A benchtop mass spectrometer stands on rubber feet. Its base needs a surround that hides the feet and the gap underneath.

- The cabinet is 322 wide and 502 deep. The floor's top is 30 above the bench.
- Cover the front and both sides; the floor's own flange closes the rear.
- The floor is a steel pan with side flanges that reach down to 14 above the bench. The surround is joined to these permanently.
- It must not touch the bench when the feet settle by a millimetre.
- Two people lift the 35 kg unit by its sides, so hands must be able to get under the floor's edge near the middle of the depth.
- The front corners are to have a 12 mm outside radius.
- Wiped down with lab cleaners. 150 a year.

This is a long, low strip with two bends, so it is laser-cut from 1.2 mm steel, bent into a U, spot-welded to the floor's flanges and powder-coated with it. The welds and the pan behind stiffen it, so a heavier gauge isn't needed.

The strip runs from 2 to 30 above the bench, and the 2 mm gap allows for the feet settling. The two front bends are 12 outside.

Each side has a hand grip cut into its lower edge: 240 long at the top, with sloping ends and 10 mm radii. It is centred near the middle of the depth and rises to 14, level with the lower edge of the floor's flange. Fingers therefore bear on two layers of steel. 14 mm is low for a hand on a flat bench, so one side has to be tipped a little first; going higher would gain nothing, because the flange is there.

The part in build123d (millimetres):

```python
"""MS skirt."""

from build123d import *

SKIN = 1.21
CUT = Mode.SUBTRACT
WAY = {"+x": Vector(1, 0, 0), "-x": Vector(-1, 0, 0), "+y": Vector(0, 1, 0), "-y": Vector(0, -1, 0), "+z": Vector(0, 0, 1), "-z": Vector(0, 0, -1)}
PLANES = {"x": Plane.YZ, "y": Plane.XZ, "z": Plane.XY}  # sketches read (y, z), (x, z) and (x, y)


def point(axis, level, spot):
    """The point at `level` on an axis and at `spot` on the other two."""
    coordinates = list(spot)
    coordinates.insert("xyz".index(axis), level)
    return Vector(*coordinates)


def work_plane(axis, level):
    return Plane(point(axis, level, (0, 0)), x_dir=PLANES[axis].x_dir, z_dir=PLANES[axis].z_dir)


def outline(axis, corners, level):
    """A sketch across an axis; a corner's third number is its radius."""
    with BuildSketch(work_plane(axis, level), mode=Mode.PRIVATE) as sketch:
        with BuildLine():
            Polyline([corner[:2] for corner in corners], close=True)
        make_face()
        for u, v, radius in (corner for corner in corners if len(corner) == 3 and corner[2]):
            fillet(sketch.vertices().sort_by_distance((u, v, 0))[0], radius)
    return sketch.sketch


def prism(axis, corners, span, mode=Mode.ADD):
    extrude(outline(axis, corners, span[0]), amount=span[1] - span[0], dir=WAY["+" + axis], mode=mode)


def folded(line, thickness, radius):
    """Outline of sheet that lies left of a line (right, if the thickness is negative), with its bend radii."""
    points, near, far = [Vector(*p) for p in line], [], []
    runs = [(b - a).normalized() for a, b in zip(points, points[1:])]
    for here, before, after in zip(points, [runs[0], *runs], [*runs, runs[-1]]):
        across = Vector(-before.Y - after.Y, before.X + after.X) * (thickness / (1 + before.dot(after)))
        turn = before.cross(after).Z * thickness
        radii = (0, 0) if abs(turn) < 1e-6 else (radius + abs(thickness), radius)[::1 if turn > 0 else -1]
        near.append((here.X, here.Y, radii[0]))
        far.append((here.X + across.X, here.Y + across.Y, radii[1]))
    return near + far[::-1]


def bent(axis, line, span, thickness, radius=None):
    prism(axis, folded(line, thickness, radius or abs(thickness)), span)


PLINTH = 30
PLINTH_CORNER = 12
GROUND_GAP = 2


def skirt(x, y):
    bent("z", [(x[0], y[1]), (x[0], y[0]), (x[1], y[0]), (x[1], y[1])], (GROUND_GAP, PLINTH), SKIN, PLINTH_CORNER - SKIN)
    prism("x", [(95, 0), (118, 14, 10), (358, 14, 10), (381, 0)], x, CUT)  # hand grips


MS_X = (-326, -4)
MS_Y = (-2, 500)

with BuildPart() as part:
    skirt(MS_X, MS_Y)

result = part.part
```
